A small servo motor drives the hollow input of a robot's forearm reducer through one pair of spur gears; this piece is the driven one. It bears on the input's flange, taken as zero, is centred on a 54 mm spigot and meets six M5 threads on a 72 circle. The motor's pinion has 33 teeth of module 1.5 and stands 90 mm away, with its teeth from −1 to 22. The gear room is 150 mm across and its wall lies at 24. The motor gives up to 14.3 N m in both directions and 3,000 rpm. Both gears run in sealed grease, and play must stay small. A year's output takes 300.

A centre distance of 90 mm at module 1.5 means 120 teeth in all, so this wheel has 87 and gears down by 2.64. It is 133.5 mm across and clears the room by 8 mm.

The tooth force is 14.3 N m / 24.75 mm = 580 N. On a face 20 mm wide that gives 580 / (20 × 1.5 × 0.4) = 48 MPa at the root, so wear rather than strength decides the steel. Heat-treated 42CrMo4 is turned, finish-hobbed and then nitrided 0.3 mm deep. No quench follows the hobbing, so the teeth do not warp and need no grinding. Each tooth is cut 0.03 mm thin, which sets the play.

The blank is a plain disc with no thinned web, and both faces are flat. The M5 heads are sunk 5.5 mm, so they stay under the face and cannot touch the wall 4 mm away.

CAD program (CadQuery, mm):

```python
"""Axis 4 wheel."""

import math
import cadquery as cq

MODULE, TEETH, WIDTH, BORE = 1.5, 87, 20, 54
EDGE = 0.5  # chamfer of every standing corner
SCREW, SCREW_CIRCLE = 5, 72
CLEARANCE = {5: 5.5}
HEAD = {5: 8.5}  # ISO 4762
BACKLASH = 0.02  # of each gear, in modules: 0.03 mm on this wheel's teeth, and 0.06 in the mesh


def polar(radius, angle):
    return radius * math.cos(math.radians(angle)), radius * math.sin(math.radians(angle))


def tooth_flank(module, teeth, backlash):
    """(radius, half the tooth's angle) from root to tip of an involute of 20 degrees."""
    pitch = module * teeth / 2
    base, root, tip = pitch * math.cos(math.radians(20)), pitch - 1.25 * module, pitch + module

    def involute(radius):
        angle = math.acos(min(base / radius, 1))
        return math.tan(angle) - angle

    return [
        (r, math.degrees((math.pi / 2 - backlash) * module / 2 / pitch + involute(pitch) - involute(r)))
        for r in [root + (tip - root) * k / 5 for k in range(6)]
    ]


def tooth_gaps(module, teeth, width):
    """What the hob takes out; a tooth stands on +x."""
    profile = tooth_flank(module, teeth, BACKLASH)
    flank = [polar(r, half) for r, half in profile]
    other = [polar(r, 360 / teeth - half) for r, half in profile]
    gap = (
        cq.Workplane("XY")
        .moveTo(*flank[0])
        .spline(flank[1:], includeCurrent=True)
        .lineTo(*polar(module * (teeth / 2 + 3), 180 / teeth))
        .lineTo(*other[-1])
        .spline(other[-2::-1], includeCurrent=True)
        .close()
        .extrude(width)
        .val()
    )
    return cq.Workplane("XY").polarArray(0, 0, 360, teeth).eachpoint(lambda loc: gap.moved(loc))


gear = (
    cq.Workplane("XY")
    .circle(MODULE * (TEETH + 2) / 2)
    .circle(BORE / 2)
    .extrude(WIDTH)
    .faces("<Z or >Z")
    .edges()
    .chamfer(EDGE)
)

gear = (
    gear.faces(">Z")
    .workplane(origin=(0, 0, WIDTH))
    .polarArray(SCREW_CIRCLE / 2, 0, 360, 6)
    .cboreHole(CLEARANCE[SCREW], HEAD[SCREW] + 1.5, SCREW + 0.5)
)

result = gear.cut(tooth_gaps(MODULE, TEETH, WIDTH))
```
